- Job: keeps a crusher jaw's 140 mm pivot pin in the frame, and stops the frame's two lugs from spreading.
- Datum: the frame's machined face, square to the pin's axis.
- Pin: M100 × 3 thread, standing out 32 mm from the face. A relief groove takes the first 5 mm of that, so 27 mm are threaded. The hole in the face is 142 mm across at its mouth.
- Load: a cut spreads the lugs with about 460 kN.
- Locking: a flat plate on the frame's face must be able to hold the nut by its outside. The head of that plate's screw starts 103 mm from the pin's axis.
- Shocks, dust and rain; undone only for overhaul.
- Quantity: 300 a year.

The large hole in the frame sets the width, more than the thread does. A hexagon of 170 mm across flats leaves about 9,200 mm² of contact outside the 142 mm mouth, so 460 kN presses the face with 50 MPa. Its corners reach 98 mm from the axis and clear the locking screw's head by about 5 mm.

The nut is 32 mm thick, flush with the pin's end. Counting nine turns, the thread shears with about 460,000 / (π × 100 × 27 × 0.8) = 68 MPa, which C45 bears.

A hexagon this wide is cheaper to flame-cut from plate than to saw from bar. The bearing face and thread are then turned in one chucking, so that they are square to each other and the load spreads round the ring. The outer corners are crowned in a second chucking. The straight flats below the crown give the locking plate its hold.

The model, in CadQuery:

```python
"""Pivot nut."""

import math
import cadquery as cq

NUT_FLATS = 170
NUT_THICK = 32
NUT_THREAD = (100, 3)


def turned(profile):
    """A solid of revolution about Z; the profile lists (diameter, z)."""
    return (
        cq.Workplane("XZ")
        .polyline([(d / 2, z) for d, z in profile])
        .close()
        .revolve(360, (0, 0, 0), (0, 1, 0))
    )


NUT_CROWN = [(NUT_FLATS + 2, NUT_THICK), (NUT_FLATS + 32, NUT_THICK - 6)]

nut = (
    cq.Workplane("XY")
    .polygon(6, NUT_FLATS / math.cos(math.radians(30)))
    .extrude(NUT_THICK)
    .intersect(turned([(NUT_THREAD[0], 0), (NUT_THREAD[0], NUT_THICK), *NUT_CROWN, (NUT_CROWN[1][0], 0)]))
)

result = nut
```
